The rear spine of a test rover joins its roll pivot to the axle, tow bar and electronics. Measure back from its front end; heights are from its middle.

- Overall: 660 mm long. Plugs fill both ends, 20 mm thick in front, 12 mm behind. M6 screws hold them, at 10 and 654: on each side at heights -55, 0, +55, on top and underneath at ±30 across.
- Axle, centre at 315: plates clamp the 150 mm wide, 150 mm high spine from above and below. Each has four M8 screws at ±50 lengthwise, ±48 across, and two 8 mm dowels, 96 apart across. Screws go in from outside only.
- Axle webs: three M5 screws a side at 213, heights -50, -10, +30.
- Panel feet on top: M5 at 42, 102, 162, 222, and ±20 across.
- Leads in 30 mm grommets: top at 95 and 200, ±52 across; both sides at 315, height -17.

Bending reaches 455 N m at the pivot; the tow bar pulls 500 N, 207 mm below the middle. Two a year.

Square tube in 6061, 150 x 150 x 5 mm, gives the axle its flat faces and leaves the inside free for leads. It is sawn to length and routed on four sides, with no welding to pull it out of true.

Strength is no issue: even where two 30 mm holes pierce the top, 455 N m gives about 4.5 MPa. The wall is thick enough for six turns of M5 thread, so feet and webs need no nuts. The M8 screws get countersunk rivet nuts, since no hand reaches behind them and the plates must lie flat.

For each axle plate, one dowel has a round 8 mm hole and the other a slot, 10 x 8.05 mm, along the line between them. The plate is located and squared whatever the exact dowel pitch.

Holes of 6.6 mm near both ends take M6 screws into the plugs. A pair of 36 mm holes stands near the tail on each side.

CAD program (FreeCAD, mm):

```python
"""Rear beam, drawn where it lies in the rover: x runs back, with the beam's front end at x = 265; z is up, with its middle at z = 422."""

import FreeCAD as App
import Part
from FreeCAD import Vector

WHEELBASE = 1160
AXLE_Z = 405
CLEAR = {3: 3.4, 4: 4.5, 5: 5.5, 6: 6.6, 8: 9}  # clearance holes, ISO 273 medium
RIVET_NUT = {6: (9, 12, 14.5), 8: (11, 14, 16.5)}  # countersunk, for a 5 mm wall: hole, head, length as set
BEAM, BEAM_WALL, BEAM_Z = 150, 5, 422
BEAM_TOP, BEAM_BOTTOM = BEAM_Z + BEAM / 2, BEAM_Z - BEAM / 2
REAR_START_X = 265
TAIL_X = 925
PAIR_HOLE_D, PAIR_HOLE_X, PAIR_HOLE_RISE = 36, (-30, 840), 30
BULKHEAD_T = 20
BEAM_CAP_T = 12
BULKHEAD_SIDE_SCREWS, BULKHEAD_TOP_SCREWS = (-55, 0, 55), (-30, 30)
GROMMET_HOLE = 30
RACK_GROMMET_X, RACK_GROMMET_Y = (360, 465), 52
SPACER_T = 20
AXLE_TOP, AXLE_BOTTOM = BEAM_TOP - AXLE_Z, BEAM_BOTTOM - SPACER_T - AXLE_Z
AXLE_MIDDLE = (AXLE_TOP + AXLE_BOTTOM) / 2
AXLE_BOLT_X = 50
AXLE_BOLT_Y = 48
DOWEL_D = 8
DOWEL_SLOT = (DOWEL_D + 2, DOWEL_D + 0.05)  # one dowel locates a plate; the other clocks it in this slot, whatever their pitch
WEB_T = 3
WEB_BOLT_X = -102
WEB_BOLT_Z = (-40, 0, 40)
ANGLE_GAUGE = 18
PANEL_T = 4
FOOT_X = (292, 502)
FOOT_BEAM_BOLTS = (-90, -30, 30, 90)
FOOT_MIDDLE = sum(FOOT_X) / 2
X, Y, Z = Vector(1, 0, 0), Vector(0, 1, 0), Vector(0, 0, 1)


def on_beam(face, x, across=0):
    """A point on the outside of a beam, and the way out; across is y on top and bottom, and the height over the middle on the sides."""
    return Vector(x, 0, BEAM_Z) + face * (BEAM / 2) + (Y if face.z else Z) * across, face


def bulkhead_screws(x, faces=(Y, -Y, Z, -Z)):
    return [on_beam(face, x, across) for face in faces for across in (BULKHEAD_TOP_SCREWS if face.z else BULKHEAD_SIDE_SCREWS)]


SIDES = (Y, -Y)
axle = Vector(WHEELBASE / 2, 0, AXLE_Z)
AXLE_BOLTS = [(x, y) for x in (-AXLE_BOLT_X, AXLE_BOLT_X) for y in (-AXLE_BOLT_Y, AXLE_BOLT_Y)]
AXLE_DOWELS = [(0, -AXLE_BOLT_Y), (0, AXLE_BOLT_Y)]
LOCATING_DOWEL, CLOCKING_DOWEL = AXLE_DOWELS
WEB_BOLTS = [(axle + Vector(WEB_BOLT_X, 0, AXLE_MIDDLE + z) + side * (BEAM / 2 + WEB_T), side) for side in SIDES for z in WEB_BOLT_Z]
FOOT_BOLTS = [on_beam(Z, FOOT_MIDDLE + x, side * (PANEL_T / 2 + ANGLE_GAUGE)) for side in (-1, 1) for x in FOOT_BEAM_BOLTS]
TAIL_SCREWS = bulkhead_screws(TAIL_X - BEAM_CAP_T / 2)
REAR_PIVOT_SCREWS = bulkhead_screws(REAR_START_X + BULKHEAD_T / 2)
REAR_GROMMETS = [*(on_beam(Z, x, side * RACK_GROMMET_Y) for x in RACK_GROMMET_X for side in (-1, 1)), *(on_beam(side, WHEELBASE / 2, AXLE_Z - BEAM_Z) for side in SIDES)]


def through_beam(points):
    return [on_beam(face, axle.x + x, y) for face in (Z, -Z) for x, y in points]


def hole_pair(x):
    return [on_beam(side, x, rise) for side in SIDES for rise in (-PAIR_HOLE_RISE, PAIR_HOLE_RISE)]


def dowel_slot(point, way):
    """A slot along y, cut inwards from point."""
    length, width = DOWEL_SLOT
    r, y = width / 2, (length - width) / 2
    a, b = point + Vector(r, -y, 0), point + Vector(r, y, 0)
    c, d = point + Vector(-r, y, 0), point + Vector(-r, -y, 0)
    wire = Part.Wire([
        Part.LineSegment(a, b).toShape(),
        Part.Arc(b, point + Vector(0, length / 2, 0), c).toShape(),
        Part.LineSegment(c, d).toShape(),
        Part.Arc(d, point + Vector(0, -length / 2, 0), a).toShape(),
    ])
    return Part.Face(wire).extrude(way * (-2 * BEAM_WALL))


start = REAR_START_X
end = TAIL_X
holes = [
    (DOWEL_D, through_beam([LOCATING_DOWEL])),
    (5, WEB_BOLTS),
    (PAIR_HOLE_D, hole_pair(PAIR_HOLE_X[1])),
    (GROMMET_HOLE, REAR_GROMMETS),
    (CLEAR[6], REAR_PIVOT_SCREWS + TAIL_SCREWS),
    (5, FOOT_BOLTS),
]

inside = BEAM - 2 * BEAM_WALL
tube = Part.makeBox(end - start, BEAM, BEAM, Vector(start, -BEAM / 2, BEAM_BOTTOM))
tube = tube.cut(Part.makeBox(end - start, inside, inside, Vector(start, -inside / 2, BEAM_BOTTOM + BEAM_WALL)))

cuts = [Part.makeCylinder(d / 2, 2 * BEAM_WALL, point, -way) for d, places in holes for point, way in places]
cuts += [dowel_slot(point, way) for point, way in through_beam([CLOCKING_DOWEL])]
tube = tube.cut(cuts)

hole, head, _ = RIVET_NUT[8]
for point, way in through_beam(AXLE_BOLTS):
    tube = tube.cut(Part.makeCylinder(hole / 2, 2 * BEAM_WALL, point, -way))
    tube = tube.cut(Part.makeCone(head / 2, 0, head / 2, point, -way))

result = tube
Part.show(result)
```
